The measuring optics of a turning head sit on this part, in line to arcseconds. From the crossing of sight line and tilting axis, x runs along the axis away from the drive, y back and z up. The drive shaft ends at x -11, with a 16 mm pilot, a 2.5 mm dowel at radius 14 and four M3 on 28 mm. The objective's 30 mm spigot enters at y -42, with four M2.5 on 38 mm. A 10 mm focus unit and a camera sit at y 34, a 15 mm splitter cube at y -20.5, its receiver at z -17. Boards stand at x 13 on (y ±22, z ±29), a lamp board in front on (x ±16, z ±26.5), a small camera at z 35, balance weights at y 45, z ±24. The head's shell hangs on y ±18, z ±45, with a 3 mm locating pin midway between each pair, at y 0. A fisheye camera in the shell's top reaches down to z 49. A hand can push the shell toward the drive with 150 N, up to 77 mm off the axis. 3,000 a year.

If objective, splitter and camera sat on separate brackets, each joint could creep. So one piece holds them all: a die casting in A380, milled only where something is seated, and painted black against stray light.

A 3 mm bed lies against the shaft, with a 36 mm boss for the pilot. From it rise a front wall of 5.5 mm for the objective and a rear wall of about 5 mm for focus unit and camera. Two ribs, 13.5 mm high, tie these walls together along the sight line, where bending would show as an angle error.

The objective's flange is drawn onto the milled front face. The cube stands on a milled seat against a fence, and the receiver on a seat beside it. Posts carry the boards.

Ears reach out to the shell's fixings. Pushed at its top, the shell pulls one pair with 180 N, 27 mm outside the boss, which bends the bed with about 70 MPa. Pushed at its front, it twists the ears as well; that is to be tested.

CAD program (CadQuery, mm):

```python
"""Optical frame."""

import math
import cadquery as cq

PITCH = {2: 0.4, 2.5: 0.45, 3: 0.5, 4: 0.7}
DRILL_POINT = 140
DIE_DRAFT = 2
PILOT_D = 16
OUTPUT_D = 36
OUTPUT_CIRCLE, OUTPUT_DOWEL_D = 28, 2.5
ELEVATION_X = -11
WINDOW_Z = 35
SHELL_SCREWS, SHELL_PIN_D = (18, 45), 3  # a pin between each pair of screws locates the optical frame
BED_X, BED_THICK, BED, BED_TAIL = -10.5, 3, 42, 50
BED_TOP = BED_X + BED_THICK
EARS = (46, 96, 4)  # they pass 1 under the fisheye camera, so the optics come out with it in place
FRONT_WALL, FRONT_SPAN = 5.5, (-19, 19.5)
REAR_Y, REAR_WALL, REAR_TOP, NOTCH = 34, 5, 11, 17
RIB_TOP = 6
HEAD_BOARD_HOLES = (22, 29)
RANGE_X = 13
LAMP_HOLES = (16, 26.5)
OVERVIEW_SPAN, CAMERA_SPAN = 15, 20
CELL_SPIGOT_D = 30
CELL_Y = (33, 54)
CELL_CIRCLE = 38
BORE_CHAMFER = 0.4  # on the frame, clears the flange's root
CUBE, CUBE_Y = 15, -20.5
BENCH_X, FENCE = -7, (13, 3, 3)  # milled seats of cube and receiver, and the cube's fence
RECEIVER_Z, RECEIVER_SPAN, RECEIVER_FOOT = -17, 20, (25.4, 7, 2)
FOCUS_D = 10
WEIGHTS = (45, 24)
WEIGHT_X = -5


def tan(degrees):
    return math.tan(math.radians(degrees))


def polar(radius, degrees):
    return radius * math.cos(math.radians(degrees)), radius * math.sin(math.radians(degrees))


def circle_of(diameter, *angles):
    return [polar(diameter / 2, a) for a in angles]


def four(x, y):
    return [(x, y), (-x, y), (-x, -y), (x, -y)]


def side(x):
    """Facing +x; its own x and y are the product's y and z."""
    return cq.Workplane("YZ", origin=(x, 0, 0))


def front(y):
    """Facing -y at that distance; its own x and y are the product's x and z."""
    return cq.Workplane("XZ", origin=(0, -y, 0))


def rear(y):
    return cq.Workplane(cq.Plane((0, y, 0), (-1, 0, 0), (0, 1, 0)))


def oblong(size, inset):
    """A rounded rectangle (width, height, radius), made smaller by the inset."""
    return (
        cq.Sketch()
        .rect(size[0] - 2 * inset, size[1] - 2 * inset)
        .vertices()
        .fillet(size[2] - inset)
    )


def stack(size, at, *levels):
    """A drafted block along x, through the oblong at each (height, inset)."""
    sections = [oblong(size, inset).moved(cq.Location((at[0], at[1], height))) for height, inset in levels]
    return cq.Workplane("YZ").placeSketch(*sections).loft(ruled=True)


def posts(plane, points, diameter, height, draft=DIE_DRAFT):
    """Drafted bosses with their tops on the plane."""
    cone = cq.Solid.makeCone(diameter / 2 + height * tan(draft), diameter / 2, height, cq.Vector(0, 0, -height))
    return plane.pushPoints(points).eachpoint(lambda place: cone.moved(place), True)


def box(low, high):
    return cq.Workplane("XY").box(*(b - a for a, b in zip(low, high)), centered=False).translate(low)


def bores(plane, points, diameter, depth):
    """Plain holes; the cutters stand 0.6 above the plane."""
    return plane.workplane(offset=0.6).pushPoints(points).circle(diameter / 2).extrude(-depth - 0.6)


def taps(plane, points, d, depth):
    """Blind tapped holes, with the end of the core drill below the thread."""
    core, deep = d - PITCH[d], depth + 2 * PITCH[d]
    cutter = (
        cq.Workplane("XZ")
        .polyline([
            (0, 0.6), (d / 2, 0.6), (d / 2, -depth), (core / 2, -depth),
            (core / 2, -deep), (0, -deep - core / 2 / tan(DRILL_POINT / 2)),
        ])
        .close()
        .revolve(360, (0, 0), (0, 1))
        .val()
    )
    return plane.pushPoints(points).eachpoint(lambda place: cutter.moved(place), True)


OUTPUT_SCREWS = circle_of(OUTPUT_CIRCLE, 45, 135, 225, 315)
OUTPUT_DOWEL = OUTPUT_CIRCLE / 2
CAMERA_SCREWS = [(0, z) for z in (-CAMERA_SPAN / 2, CAMERA_SPAN / 2)]
OVERVIEW_SCREWS = [(x, WINDOW_Z) for x in (-OVERVIEW_SPAN / 2, OVERVIEW_SPAN / 2)]
RECEIVER_SCREWS = [(CUBE_Y + y, RECEIVER_Z) for y in (-RECEIVER_SPAN / 2, RECEIVER_SPAN / 2)]
WEIGHT_SCREWS = [(WEIGHTS[0], z) for z in (-WEIGHTS[1], WEIGHTS[1])]
CELL_SCREWS = circle_of(CELL_CIRCLE, 45, 135, 225, 315)
FRAME_UNDER = cq.Plane((ELEVATION_X, 0, 0), (0, 0, -1), (-1, 0, 0))


def frame_casting():
    """The optical frame's cast form, without the objective's bore. Its front is formed by a slide."""
    rib_z = HEAD_BOARD_HOLES[1]
    rib_length, rib_thick, rib_height = REAR_Y - 3 + BED - 2, 2.2, RIB_TOP - BED_TOP
    frame = (
        stack((BED + BED_TAIL + 8, 2 * BED, 8), ((BED_TAIL - BED - 8) / 2, 0), (BED_X, 0), (BED_TOP, 0.15))
        .union(stack(EARS, (0, 0), (BED_X, 0), (BED_TOP, 0.15)))
        .cut(stack((30, 2 * NOTCH, 1.5), (REAR_Y + 15.6, 0), (BED_X, 0), (BED_TOP, -0.15)))
        .union(stack((2 * FRONT_WALL, 2 * BED - 2, 1.5), (-BED, 0), (BED_X, -0.5), (FRONT_SPAN[1], 0)))
        .union(stack((2 * FRONT_WALL, 2 * LAMP_HOLES[1] + 9, 1.5), (-BED, 0), (FRONT_SPAN[0], 0), (BED_X, -0.3)))
        .union(stack((REAR_WALL, 2 * rib_z + 2, 1), (REAR_Y + 0.3 - REAR_WALL / 2, 0), (BED_X, -0.3), (REAR_TOP, 0)))
    )
    for z in (-rib_z, rib_z):
        frame = frame.union(stack(
            (rib_length + rib_thick, rib_thick, 0.45 * rib_thick), ((REAR_Y - 3 - BED + 2) / 2, z),
            (BED_TOP, -rib_height * tan(1.5)), (RIB_TOP, 0),
        ))
    frame = (
        frame
        .union(posts(side(RANGE_X), four(*HEAD_BOARD_HOLES), 6, RANGE_X - BED_TOP, 1.2))
        .union(posts(side(WEIGHT_X), WEIGHT_SCREWS, 8, WEIGHT_X - BED_TOP))
    )
    for size, z in (((FENCE[0], CUBE + 1, 1), 0.5), ((*RECEIVER_FOOT[:2], 3.3), RECEIVER_Z)):  # seats of cube and receiver
        frame = frame.union(stack(size, (CUBE_Y, z), (BED_TOP, -0.05), (BENCH_X, 0)))
    return (
        frame
        .union(stack(
            (FENCE[0], FENCE[1] + 0.5, 1), (CUBE_Y, (CUBE + FENCE[1] - 0.5) / 2),
            (BED_TOP, -0.15), (BENCH_X + FENCE[2], 0),
        ))
        .union(posts(cq.Workplane(FRAME_UNDER), [(0, 0)], OUTPUT_D, 2, 10))
        .cut(box((-50, -100, -100), (50, -BED, 100)))
    )


frame = (
    frame_casting()
    .cut(bores(front(BED), [(0, 0)], CELL_SPIGOT_D, BED - CELL_Y[0] + 0.5))
    .cut(posts(rear(BORE_CHAMFER - BED), [(0, 0)], CELL_SPIGOT_D, BORE_CHAMFER, 45))
    .cut(box((-20, REAR_Y, 2 - NOTCH), (20, BED, NOTCH - 2)))  # the camera's seat
    .cut(box((BENCH_X, CUBE_Y - CUBE / 2, -CUBE / 2), (0, CUBE_Y + CUBE / 2, CUBE / 2)))  # the fence's flank
)

# shaft side
frame = (
    frame
    .cut(bores(side(BED_TOP), OUTPUT_SCREWS, 3.4, BED_TOP - ELEVATION_X))
    .cut(bores(side(BED_TOP), [(0, 0)], PILOT_D, BED_TOP - ELEVATION_X))
    .cut(bores(side(BED_TOP), [(0, -OUTPUT_DOWEL)], OUTPUT_DOWEL_D + 0.03, BED_TOP - ELEVATION_X))
    .cut(bores(side(WEIGHT_X), WEIGHT_SCREWS, 3, WEIGHT_X - BED_X))
    .cut(bores(side(BED_TOP), [(0, SHELL_SCREWS[1])], SHELL_PIN_D, BED_THICK))
    .cut(bores(side(BED_TOP), [(0, -SHELL_SCREWS[1])], SHELL_PIN_D + 0.1, BED_THICK))
    .cut(bores(side(BENCH_X), RECEIVER_SCREWS, 2, BENCH_X - BED_X))
)

# board side
frame = (
    frame
    .cut(bores(side(BED_TOP), four(*SHELL_SCREWS), 3.4, BED_THICK))
    .cut(taps(side(RANGE_X), four(*HEAD_BOARD_HOLES), 3, 6))
)

# front: lamp board spacers, lens cell, overview camera
frame = (
    frame
    .cut(bores(front(BED), four(*LAMP_HOLES), 2.5, FRONT_WALL + 0.5))
    .cut(bores(front(BED), CELL_SCREWS, 2.5, FRONT_WALL + 0.5))
    .cut(taps(front(BED), OVERVIEW_SCREWS, 2, 3.7))
)

# rear: focus unit, camera
frame = (
    frame
    .cut(bores(rear(REAR_Y), [(0, 0)], FOCUS_D, REAR_WALL + 1))
    .cut(bores(rear(REAR_Y), CAMERA_SCREWS, 2, REAR_WALL + 1))
)

result = frame
```
